Four wires, a bundle about 2.6 mm thick, pass through the middle of a wrist joint and twist by a full turn each way. This part shields them from the motor shaft, whose 12 mm bore spins round it at up to 3,030 rpm from 4.6 to 83.1 mm, counted from the outer face of the joint's output flange. The part turns slowly with that flange, which offers an 11 mm bore 3.8 deep and a flat face 30 mm across. At the far end it carries an encoder ring of bore 10, whose hub must start at 83.6 and ends at 90, and then a ball bearing, 10 mm bore and 4 wide, which steadies it. The ring has to run true. Production takes 12,000 a year.

The encoder ring sets the accuracy, so the tube is turned from 6061-T6 against a tailstock, and its bore is drilled from both ends.

Its outside is 10.94 mm. This leaves 0.53 mm to the spinning shaft all round, and 0.03 mm for glue in the flange's bore. The bore of 8 mm gives the bundle room to twist, with 1.47 mm of wall.

A seat only 3.8 mm deep can't keep a 95.5 mm long tube straight by itself. The flange end therefore has a collar, 19 mm across and 1.5 thick, which is bonded flat on the flange's face. It also fixes the tube's position along the axis.

At 83.6 mm from that face the tube steps down to 9.98 mm. The shoulder places the encoder ring, and the same diameter runs on through the bearing to the tube's end. A 1 mm chamfer at the collar's mouth spares the wires.

The part in FreeCAD (millimetres):

```python
"""Small wire tube. z runs from the output flange toward the encoder ring; the flange's face under the collar, from which the brief counts, is at z = -53.5."""

import FreeCAD as App
import Part
from FreeCAD import Vector

LOCATE = 0.01
BOND = 0.03
EDGE = 0.3  # lead-in on thin walls

# size 14 strain wave gear and its crossed roller bearing
inner_seat = -51.5
# frameless motor, shaft and wire tube
stack_z, stack_l, coil_l = -7.5, 10, 3.5
tube_r, tube_bore, tube_boss = 5.5, 8, 2
steady_bore_r, steady_w = 5, 4  # 6700

PLATE_T = 4.5
DECK_T = 5
PILOT_L = 1.5
TUBE_COLLAR = 4
TUBE_COLLAR_T = 1.5
ENCODER_POST = 12
BOARD_T = 1.6
SENSOR_GAP = 1.4
RING_T = 2

stack_top = stack_z + stack_l
plate_z = stack_top + coil_l + 2
sleeve_top = plate_z + PILOT_L
post_z = sleeve_top + PLATE_T
deck = post_z + DECK_T
shaft_top = deck + ENCODER_POST - SENSOR_GAP
tube_step, ring_z = shaft_top + 0.5, deck + ENCODER_POST + BOARD_T + SENSOR_GAP
steady_z = ring_z + RING_T + 0.5
tube_top = steady_z + steady_w

flange_face = inner_seat  # the outer face of the output flange's web
tube_seat = flange_face - tube_boss


def wire_tube_profile():
    """Its seat and its wide collar are bonded to the output flange, and cure on a mandrel that runs true to the flange.
    Its stepped end takes the output encoder's ring against the shoulder, and runs in the bearing of the cable support."""
    face, bore, seat, collar = tube_seat, tube_bore / 2, steady_bore_r - LOCATE, tube_r + TUBE_COLLAR
    end = face - TUBE_COLLAR_T
    return [(bore, end + 1), (bore + 1, end),
            (collar - EDGE, end), (collar, end + EDGE),
            (collar, face), (tube_r - BOND, face),
            (tube_r - BOND, tube_step), (seat, tube_step),
            (seat, tube_top - EDGE), (seat - EDGE, tube_top),
            (bore + EDGE, tube_top), (bore, tube_top - EDGE)]


profile = wire_tube_profile()
points = [Vector(r, 0, z) for r, z in profile]
half = Part.Face(Part.makePolygon(points + points[:1]))

result = half.revolve(Vector(0, 0, 0), Vector(0, 0, 1), 360)
Part.show(result)
```
